- Centres a guide roller on its screw and sets the roller's distance to a rail, by 1.5 mm either way.
- Roller: bore 15 mm, 18 mm wide; its bearing's inner ring is 22 mm outside, and the seals round it, out to 35 mm across, lie 0.6 mm back from its faces.
- An M8 screw comes from below, through bush and roller, into the roof of a pocket 23 mm high. A washer 24 mm across and 2 mm thick lies between roller and roof.
- The pocket is open on two sides for a thin spanner while the setting is made.
- The screw must clamp the inner ring, so that the setting holds.
- Side push: up to 2.6 kN.
- Dusty, indoors.
- 1200 a year.

An offset hole does the setting with no extra piece: 1.5 mm off centre, half a turn moves the roller by 3 mm. The bush is 14.97 mm across for the 15 mm bore. With an 8.5 mm hole its thin side is 7.49 − 4.25 − 1.5 = 1.7 mm, enough because the push only squeezes it, at 2600/(15 × 17.5) = 10 MPa.

It ends 0.5 mm short of the roller's 18 mm width, so the washer presses on the inner ring and not on the bush. The 2.5 mm collar, 21 mm across, stays within the ring's 22 mm and can't rub on what turns. The washer is centred on the screw, so it reaches 12 + 1.5 = 13.5 mm from the roller's centre, past the ring's 11 mm; there it clears the seals by the 0.6 mm that they lie back. Collar, roller and washer stack to 22.5 mm in the 23 mm pocket. Two flats, 19 mm apart, take the spanner.

It is turned from free-cutting bar; the hole and flats are milled. Black oxide adds no thickness that matters to the fit.

CAD program (build123d, mm):

```python
"""Eccentric bush."""

from functools import cache
from build123d import *

CLOSE_8 = 8.5
SLIP = 0.03
GUIDE_ROLLER_W = 18
GUIDE_ROLLER_BORE = 15
ECCENTRIC = 1.5
COLLAR = (21, 2.5)
COLLAR_FLATS = 19


def half_section(*points):
    """The half section (radius, z) of a turned piece."""
    with BuildSketch(Plane.XZ) as section:
        Polygon(*points, align=None)
    return section.sketch


def solid_section(profile):
    """The half section of a solid turned piece with that outside."""
    return half_section((0, profile[0][1]), *profile, (0, profile[-1][1]))


BUSH_R = (GUIDE_ROLLER_BORE - SLIP) / 2
BUSH_PROFILE = [(BUSH_R - 0.5, GUIDE_ROLLER_W - 0.5), (BUSH_R, GUIDE_ROLLER_W - 1), (BUSH_R, 0), (COLLAR[0] / 2, 0), (COLLAR[0] / 2, -COLLAR[1])]


@cache
def make_eccentric_bush():  # turning it sets the guide roller to the rail
    with BuildPart() as bush:
        revolve(solid_section(BUSH_PROFILE), Axis.Z)
        with Locations((0, ECCENTRIC)):
            Hole(CLOSE_8 / 2)
        Box(COLLAR_FLATS, 2 * COLLAR[0], 3 * GUIDE_ROLLER_W, mode=Mode.INTERSECT)  # flats for a thin spanner
    return bush.part


result = make_eccentric_bush()
```
